- Connects a switchgear cabinet's steel frame to the copper earth bar that runs through it, and holds the bar up.
- Stands on the cabinet's floor, a steel sheet 1.9 mm thick. Heights count from the floor's upper face.
- The bar is 50.8 mm high and 6.35 mm thick, with its centre at 93.1 mm. It lies against the post's rear face. At four of the six posts two bars overlap, 12.7 mm together.
- M10 bolts pass through the bar from the rear, where the fitter works. They stand out at least 14 mm beyond the copper.
- Load: up to 2 m of bar, 6 kg, and the bolt's clamping force.
- A fault to the frame may send 30 kA through the joint for one second.
- Dusty indoor air, 35 °C.
- 240 a year, six in each row of cabinets.

The post must be a conductor, a bracket and a nut in one. A length of 38.1 × 12.7 mm flat bar in S235 does this with little work: it is sawn to 115 mm, drilled and tapped, then welded to a foot plate, which is welded to the floor.

On the plate it reaches 120 mm and backs the full height of the copper, which ends at 118.5 mm. The M10 thread is at 93.1 mm and goes right through. It is in the post itself so that one fitter can tighten the bolt from behind, with no nut to hold in front. The post's 12.7 mm thickness gives 1.27 diameters of thread, and the bolts are long enough to fill it, even through two bars.

If the whole fault current took one post, its full section would carry 30,000 / (38.1 × 12.7) = 62 A/mm² for one second. Steel stands about 80, which heats it to 500 °C.

The floor does not stand it at the post's own foot. Round that, 101.6 mm, the 1.9 mm sheet would carry 30,000 / (101.6 × 1.9) = 155 A/mm², nearly twice too much, and could melt. So the post stands on a foot plate of 100 × 60 × 5 mm, also in S235, welded to the floor all round: 30,000 / (320 × 1.9) = 49 A/mm². Round the post, the plate itself carries 30,000 / (101.6 × 5) = 59 A/mm². The post is tapped 88.1 mm above its sawn foot, and welded to the plate all round with a throat of 4 mm: 30,000 / (101.6 × 4) = 74 A/mm².

The weld and the joint remain to be proved by test.

The post is powder coated with the carcass, but the thread and the face under the copper are masked. Paint there would insulate the joint.

The part in CadQuery (millimetres):

```python
"""Earth post on its foot plate. Welded to a floor and tapped M10; the earth bar lies on its bare face, y = 0"""

import cadquery as cq

SHEET = 1.9  # the floor's thickness
EARTH_Z = 95  # the bar's centre, from the floor's underside; the post's z = 0 is the floor's upper face
EARTH_THREAD = 10
EARTH_POST = (38.1, 12.7, 115)
FOOT_PLATE = (100, 60, 5)  # under the post; it spreads a fault's current into the thin floor

wide, thick, high = EARTH_POST
plate_wide, plate_deep, plate_thick = FOOT_PLATE
result = (
    cq.Workplane("XZ")
    .moveTo(0, plate_thick + high / 2)
    .rect(wide, high)
    .extrude(thick)
    .moveTo(0, EARTH_Z - SHEET)
    .circle(EARTH_THREAD / 2)
    .cutBlind(thick)
    .union(
        cq.Workplane("XY", origin=(0, -thick / 2, 0))
        .box(plate_wide, plate_deep, plate_thick, centered=(True, True, False))
    )
)
```
